A robot's forearm turns on a hollow shaft. This gear drives the shaft and turns with it. Measure backwards from the rear face of the shaft's crossed roller bearing, whose inner ring has a 110 mm bore and is about 120 mm across.

The shaft ends there in a flat face with a 64 mm spigot, 3 mm long, and round it four M4 threads on an 84 mm circle at −32.5°, 37.5°, 142.5° and 212.5°. Nine M6 screws that hold the forearm pass through the gear on the same circle, from −50° in steps of 35°; their heads must lie inside it. The pinion has 58 teeth of module 1.5, 111 mm away, from 5 to 18 mm. It is split at 11.5 mm: the rear half is fixed, the front half sprung, and the springs set the two against both flanks with 21 N m at this gear. A lip seal for a 110 mm shaft runs from 24 to 30 mm. Down to 22 mm the gear turns in a 140 mm bore. A 12 mm harness passes at 40 mm radius, at −90°. Peak torque is 50 N m; grease inside. We build 2,000 a year.

Centre distance and pinion give 90 teeth: 2 × 111 / 1.5 − 58. The tip is then 138 mm across, 1 mm clear of the bore all round. At peak the pinion's fixed half carries the springs' torque as well, so the tooth force is (50 + 21) / 0.0675 = 1,050 N, on 6.5 mm of width.

One piece does three jobs. Its front face, 118 mm across, clamps the bearing's inner ring. The teeth follow, and behind them a sleeve of 110 mm is the seal's running surface. Inside it is a 100 mm cup, so the M6 heads sit on a 5 mm web within the gear.

The harness hole is 16 mm and sits at 41 mm radius. That leaves 1 mm of metal both to the 64 mm bore and to the cup's wall.

It is turned from quenched and tempered hollow bar, which saves boring out the core, then hobbed and drilled. The teeth are induction hardened and the seats ground last, as hardening moves them.

The part in CadQuery (millimetres):

```python
"""Roll gear. The bearing's rear face lies at z = 138, and backwards is -z."""

import math
import cadquery as cq

LEAD_IN = 0.5
CLEARANCE = {4: 4.5, 6: 6.6}


def polar(radius, angle):
    return radius * math.cos(math.radians(angle)), radius * math.sin(math.radians(angle))


def ring(diameter, count, start=0.0, step=None):
    return [polar(diameter / 2, start + k * (step or 360 / count)) for k in range(count)]


# Involute spur teeth, 20 degrees, with a tooth on +x.
MODULE, TEETH, BACKLASH = 1.5, 90, 0.08
TEETH_START, TEETH_END = 120, 133
RADIUS = MODULE * TEETH / 2
TIP = MODULE * (TEETH + 2)


def half_tooth(r):
    """Half a tooth's thickness at radius r, in degrees."""
    pressure = math.radians(20)
    there = math.acos(min(RADIUS * math.cos(pressure) / r, 1))
    return math.degrees((math.pi * MODULE / 2 - BACKLASH) / (2 * RADIUS) + math.tan(pressure) - pressure - math.tan(there) + there)


def gaps():
    """What the hob takes away."""
    root, top, step = RADIUS - 1.25 * MODULE, TIP / 2 + 0.2, 360 / TEETH
    radii = (root, (root + top) / 2, top)
    right = [polar(r, half_tooth(r)) for r in radii]
    left = [polar(r, step - half_tooth(r)) for r in radii]
    gap = (
        cq.Workplane("XY", origin=(0, 0, TEETH_START))
        .moveTo(*right[0])
        .threePointArc(right[1], right[2])
        .lineTo(*left[2])
        .threePointArc(left[1], left[0])
        .close()
        .extrude(TEETH_END - TEETH_START)
        .val()
    )
    return cq.Compound.makeCompound([gap.rotate((0, 0, 0), (0, 0, 1), k * step) for k in range(TEETH)])


WIRE_WAY, WIRE_WAY_AT = 16, (0, -40)
UPPER_ARM_SCREWS = ring(84, 9, -50, 35)
ROLL_GEAR_SCREWS = [polar(42, a) for a in (-32.5, 37.5, 142.5, 212.5)]

# The points (r, z) up the outside and back down the bore, with each proud corner chamfered.
section = [
    (55 - LEAD_IN, 104),
    (55, 104 + LEAD_IN),
    (55, TEETH_START),
    (TIP / 2 - LEAD_IN, TEETH_START),
    (TIP / 2, TEETH_START + LEAD_IN),
    (TIP / 2, TEETH_END - LEAD_IN),
    (TIP / 2 - LEAD_IN, TEETH_END),
    (59, TEETH_END),
    (59, 138 - LEAD_IN),
    (59 - LEAD_IN, 138),
    (32 + LEAD_IN, 138),
    (32, 138 - LEAD_IN),
    (32, 133 + LEAD_IN),
    (32 + LEAD_IN, 133),
    (50, 133),
    (50, 104 + LEAD_IN),
    (50 + LEAD_IN, 104),
]

piece = cq.Workplane("XZ").polyline(section).close().revolve(360, (0, 0, 0), (0, 1, 0))

piece = (
    piece.copyWorkplane(cq.Workplane("XY", origin=(0, 0, 138)))
    .pushPoints(UPPER_ARM_SCREWS)
    .hole(CLEARANCE[6], 5)
    .pushPoints(ROLL_GEAR_SCREWS)
    .hole(CLEARANCE[4], 5)
    .pushPoints([(WIRE_WAY_AT[0], WIRE_WAY_AT[1] - 1)])
    .hole(WIRE_WAY, 5)
)

result = piece.cut(cq.Workplane(obj=gaps()))
```
